A 330 kg pallet shuttle is hoisted by four M10 eye bolts, put in through 14 mm holes in its 4 mm deck when needed. Under each hole we need something for the bolt to screw into that passes the pull to the shuttle's side plate. The hole's centre is 12 mm from the plate's inner face. The plate is 20 mm aluminium, its top edge touches the deck's underside, and it has two 9 mm holes, 40 mm apart and 14 mm below that edge, centred on the eye. The bolt's thread is 17 mm long. The pull is straight up, and two of the four may have to carry everything, so allow 1.6 kN. A gear case lies 32 mm below the deck, a rib 40 mm in from the plate, and a bulkhead 45 mm to one side of the eye. 600 a year.

Eye bolts go in and out for years, which would wear a thread in aluminium, so the lug is steel. It is a plain S235 block, 60 x 28 x 24 mm, drilled and tapped. The nearest stock flat bar is 60 x 25 mm, so as drawn one face must be milled. Make the block 25 mm deep, with the extra millimetre on the side away from the plate, and it need only be sawn off 28 mm long; the rib is then still 15 mm away.

The 24 mm depth puts the M10 thread in the middle of the block. It is tapped right through the 28 mm height, so the bolt cannot bottom and dirt falls out below. Through the deck, 13 mm of the bolt's thread engages. The block's lower face stays 4 mm clear of the gear case.

Two M8 screws through the side plate hold it. The pull acts 12 mm off the plate and tips the lug with 1.6 kN x 12 mm = 19 N m. The screws sit 14 mm from its edge, so that adds only 0.7 kN to each.

The part in build123d (millimetres):

```python
"""Lifting lug.

X runs along the side plate from the eye, Y up from the floor, and Z outward from the shuttle's outer side face.
The deck's underside is at Y = LEDGE and the plate's inner face at Z = PLATE_IN. BACK thus points to the floor, and DOWN into the shuttle.
"""

from typing import NamedTuple
from build123d import *

HALF_W = 462
DECK = 165
COVER_T = 4
LEDGE = DECK - COVER_T
FAIRING_T = 42
LANE_PAIR = 327
PLATE_T = 20
PLATE_OUT = -FAIRING_T
PLATE_IN = PLATE_OUT - PLATE_T
DECK_HOLES = [(388, LANE_PAIR), (357, 465)]
LUG_SIZE, LUG_SCREWS = (60, 28, 24), (-20, 20)
PITCH = {3: 0.5, 4: 0.7, 5: 0.8, 6: 1, 8: 1.25, 10: 1.5, 12: 1.5, 16: 1.5}
CLEAR = {3: 3.4, 4: 4.5, 5: 5.5, 6: 6.6, 8: 9, 10: 11}
COUNTERBORE = {5: 10, 6: 11, 8: 14, 10: 17}
SUNK_HEAD = {5: 11.2, 6: 13.44, 8: 17.92}
LEAD_IN = 0.5
DOWN = (0, 0, -1)
BACK = (0, -1, 0)
HIGH = (Align.CENTER, Align.CENTER, Align.MAX)


class Holes(NamedTuple):
    """A pattern of like holes. kind: drill, clear, tap, ream, bore, seat, counterbore or countersink; d is the screw's size where one goes in."""

    kind: str
    d: float
    at: list
    way: tuple
    depth: float
    through: bool = True
    sunk: float = 0


def mouths(holes):
    return [Location(Plane(p, z_dir=-Vector(holes.way))) for p in holes.at]


def drill(table):
    """Cuts a table of holes into the part that is being built."""
    for h in table.values():
        r = (CLEAR[h.d] if h.kind in ("clear", "counterbore", "countersink") else h.d) / 2
        with Locations(*mouths(h)):
            Cylinder(r, h.depth, align=HIGH, mode=Mode.SUBTRACT)
            if h.kind == "tap" and not h.through:
                Cylinder(r - PITCH[h.d] / 2, h.depth + 2 * PITCH[h.d], align=HIGH, mode=Mode.SUBTRACT)
            if h.kind == "ream" and not h.through:
                Cylinder(r - 0.1, h.depth + 1, align=HIGH, mode=Mode.SUBTRACT)
            if h.kind == "counterbore":
                Cylinder(COUNTERBORE[h.d] / 2, h.sunk, align=HIGH, mode=Mode.SUBTRACT)
            if h.kind == "countersink":
                Cone(r, SUNK_HEAD[h.d] / 2, SUNK_HEAD[h.d] / 2 - r, align=HIGH, mode=Mode.SUBTRACT)
            if h.kind in ("seat", "ream"):
                Cone(r, r + LEAD_IN, LEAD_IN, align=HIGH, mode=Mode.SUBTRACT)


def window(x0, x1, y0, y1, r):
    """A rectangle with round corners, between its limits."""
    with BuildSketch(mode=Mode.PRIVATE) as s:
        with Locations(((x0 + x1) / 2, (y0 + y1) / 2)):
            if r:
                RectangleRounded(abs(x1 - x0), abs(y1 - y0), r)
            else:
                Rectangle(abs(x1 - x0), abs(y1 - y0))
    return s.sketch


def about(at, size, r, more=0):
    return window(at[0] - size[0] / 2 - more, at[0] + size[0] / 2 + more, at[1] - size[1] / 2 - more, at[1] + size[1] / 2 + more, r)


def raise_from(sketch, z0, z1, mode=Mode.ADD):
    extrude(Pos(0, 0, z0) * sketch, amount=abs(z1 - z0), dir=(0, 0, 1 if z1 > z0 else -1), mode=mode)


LUG_SCREW_Y = LEDGE - LUG_SIZE[1] / 2
LUG_HOLES = {"eye bolt": Holes("tap", 10, [(0, LEDGE, DECK_HOLES[0][0] - HALF_W)], BACK, LUG_SIZE[1]),
             "screws": Holes("tap", 8, [(x, LUG_SCREW_Y, PLATE_IN) for x in LUG_SCREWS], DOWN, LUG_SIZE[2])}

with BuildPart() as lug:
    raise_from(about((0, LUG_SCREW_Y), LUG_SIZE, 0), PLATE_IN, PLATE_IN - LUG_SIZE[2])
    drill(LUG_HOLES)

result = lug.part
```
